- This part closes the slide of a leg of adjustable length and houses its lock button.
- Datum: the limb link's outer face, middle line (x) and lower end (y up).
- Link: 84 wide, M4 threads at x = ±31, y = 24 and 80. Two gibs, x = ±20 to ±25, y = 16 to 96, must be kept in.
- Button: 20 wide, 8 thick, at y = 44, from x = +23 to −43.5. It is pushed 4.5 toward +x by a fingertip, against a spring 6.5 across and 17 long.
- Cover: its pillars stand 11 above the link at x = ±34, y = 62, with M3 screws from below. Its side openings span y = 15.7 to 100.4, with the upper corner cut at 45° by 9.
- A cable clip needs an M3 thread at x = 10 or −10, y = 78.
- Load: 550 N along the leg: the 27 kg device on one leg, doubled for footfall and rounded up.
- 200 a year.

The bridge must guide the button closely and pass 550 N from it to the link, so it is milled from 6061-T6. Four M4 screws share the load, 138 N each, which their clamping carries by friction.

The block is 84 × 84 × 11 mm, and the lands left between its pockets keep both gibs in. The button's channel is cut from below, 20.1 mm wide and 8.15 deep, under a 2.85 mm roof. It ends 4.5 mm behind the button's tail and so stops the stroke. A narrower seat behind it gives the spring its 17 mm and leaves a 2 mm end wall.

The button stands 1.5 mm proud, so a fingertip must follow it 3 mm in. A round scoop in that edge makes room. The 9 mm bevel at the top follows the cover's opening.

Two more pockets underneath take out mass. Clip holes on both sides of the middle leave the choice of side. Two small blind holes lie in the edge opposite the button.

CAD program (OpenSCAD, mm):

```openscad
// Mirrored bridge.

$fn = 96;
eps = 0.01;

CLEARANCE_M3 = 3.4;
CLEARANCE_M4 = 4.5;
CAP_HEAD_M4 = 7;
LINK_HALF = 42;
BRIDGE_Y = 16;
BRIDGE_TOP_Y = 100;
BRIDGE_H = 11;
BRIDGE_BEVEL = 9;
BRIDGE_HOLES = [[23, 5], [36, 5]];  // y, z
LOCK_Y = 44;
LOCK_W = 20;
LOCK_H = 8;
LOCK_SPRING = 17;
LOCK_TRAVEL = 4.5;  // pushed flush, the button still locks; a fingertip must follow it 3 mm in
LOCK_TAIL = -23;
BRIDGE_SCREWS = [for (x = [-31, 31], y = [24, 80]) [x, y]];
BRIDGE_CLIP = [-10, 78];
COVER_SCREW_X = 34;
COVER_SCREW_LOW = 62;

module oblong(x0, x1, y0, y1, radius) {
    offset(r = radius) offset(delta = -radius)
        translate([x0, y0]) square([x1 - x0, y1 - y0]);
}

// Cuts a sketch into the underside.
module pocket(depth) {
    translate([0, 0, -eps]) linear_extrude(depth + eps) children();
}

// A hole down from the origin.
module drilled(d, depth) {
    translate([0, 0, -depth]) cylinder(d = d, h = depth + eps);
}

module counterbored(head, clearance, sunk, depth) {
    drilled(head + 1, sunk);
    drilled(clearance, depth);
}

module blank() {
    rotate([90, 0, 90])
        linear_extrude(2 * LINK_HALF, center = true)
            polygon([
                [BRIDGE_Y, 0],
                [BRIDGE_TOP_Y, 0],
                [BRIDGE_TOP_Y, BRIDGE_H - BRIDGE_BEVEL],
                [BRIDGE_TOP_Y - BRIDGE_BEVEL, BRIDGE_H],
                [BRIDGE_Y, BRIDGE_H]
            ]);
}

module bridge() {
    difference() {
        blank();

        pocket(LOCK_H + 0.15)
            oblong(LOCK_TAIL - LOCK_TRAVEL, 50, LOCK_Y - LOCK_W / 2 - 0.05, LOCK_Y + LOCK_W / 2 + 0.05, 3.5);
        // seat of the lock spring
        pocket(7.2)
            oblong(LOCK_TAIL - LOCK_SPRING, 0, LOCK_Y - 5, LOCK_Y + 5, 1.7);
        // room for the fingertip
        pocket(BRIDGE_H + eps)
            translate([LINK_HALF + 8, LOCK_Y]) circle(12);

        for (p = BRIDGE_HOLES)
            translate([-LINK_HALF, p[0], p[1]]) rotate([0, -90, 0]) drilled(2.5, 4);

        pocket(6) oblong(-25, 25, 58, 88, 5);
        pocket(LOCK_H + 0.15) oblong(-25, 25, 19, 30, 5);

        translate([0, 0, BRIDGE_H]) {
            for (p = BRIDGE_SCREWS)
                translate(p) counterbored(CAP_HEAD_M4, CLEARANCE_M4, 3.5, BRIDGE_H + eps);
            for (side = [-1, 1]) {
                translate([side * COVER_SCREW_X, COVER_SCREW_LOW]) drilled(CLEARANCE_M3, BRIDGE_H + eps);
                translate([side * BRIDGE_CLIP[0], BRIDGE_CLIP[1]]) drilled(3, 6);
            }
        }
    }
}

mirror([1, 0, 0]) bridge();
```
